Design the fitting that closes the top of a double water pipe on a reactor's gas injector and leads the returning water out sideways. With the outer tube's top end as datum, this tube is 11.95 mm outside and 10 mm in the bore and may be gripped over its last 3 mm; the feed pipe, 6 mm outside, rises on the same axis and goes on through the fitting to 46 mm, and a horizontal outlet tube, 6.35 mm outside and 4 mm in the bore, has its axis at 13 mm and its end 8 mm from the upright axis. All three tubes are 316L, and the fitting stands in the open above the reactor's lid, carries 3 l/min at 4 bar and must stay tight without service; the yearly need is 40.

Three tubes meet here and must stay tight without service, so I weld them in by TIG and use 316L, the steel of the tubes. The body is round about the upright axis: it is turned from 22 mm bar, 29 mm long, then cross-drilled for the outlet.

- **Foot:** a 12 mm socket, 3 mm deep, takes the outer tube. Its ledge stops the tube's end.
- **Room:** a 10 mm bore carries on the tube's own bore for 20 mm, so the ring of water round the feed pipe keeps its width up to the outlet.
- **Roof:** it is 6 mm thick, with a 6.2 mm hole for the feed pipe. The water lifts it and its weld with only 0.4 × π/4 × (10² − 6²) = 20 N.
- **Outlet:** a 4 mm hole matches the outlet tube's bore, and a 6.5 mm socket, 3 mm deep, locates the tube. The 22 mm outside diameter leaves 11 − 3 − 5 = 3 mm of metal between this socket and the room.

The feed pipe's hole is 0.2 mm wider than its tube, and the outlet's socket 0.15 mm. Cut to the tubes' own 6 and 6.35 mm they would have no play, and a tube slightly over its nominal size wouldn't go in. The welds close the gaps.

The part in FreeCAD (millimetres):

```python
"""Water head, upright as in use. The outer tube's top end, the brief's datum, lies at z = 364."""

import FreeCAD as App
import Part
from FreeCAD import Vector

SOCKET_DEPTH = 3
INJECTOR_TUBES = [(12, 10, 364), (20, 16, 340), (32, 28, 318), (52, 40, 296)]  # outside, bore, top
JET_D = 6
JET_PLAY, STUB_PLAY = 0.2, 0.15  # feed pipe and outlet tube slip in; their welds close the gaps
WATER_HEAD_D, WATER_HEAD_TOP, WATER_HEAD_ROOF = 22, 390, 6
GAS_D = 6.35
GAS_STUB_BORE = 4
GAS_STUB_DROP = 13

WATER_OUTLET = Vector(WATER_HEAD_D / 2 - SOCKET_DEPTH, 0, WATER_HEAD_TOP - GAS_STUB_DROP)


def disc(d, zs):
    return Part.makeCylinder(d / 2, zs[1] - zs[0], Vector(0, 0, zs[0]))


def rod(d, start, way, length):
    return Part.makeCylinder(d / 2, length, start, way)


d, bore, top = INJECTOR_TUBES[0]
head = disc(WATER_HEAD_D, (top - SOCKET_DEPTH, WATER_HEAD_TOP))
head = head.cut(disc(JET_D + JET_PLAY, (top - SOCKET_DEPTH, WATER_HEAD_TOP)))
head = head.cut(disc(d, (top - SOCKET_DEPTH, top)))
head = head.cut(disc(bore, (top, WATER_HEAD_TOP - WATER_HEAD_ROOF)))
head = head.cut(rod(GAS_STUB_BORE, Vector(0, 0, WATER_OUTLET.z), Vector(1, 0, 0), WATER_HEAD_D))
head = head.cut(rod(GAS_D + STUB_PLAY, WATER_OUTLET, Vector(1, 0, 0), WATER_HEAD_D))

result = head
Part.show(result)
```
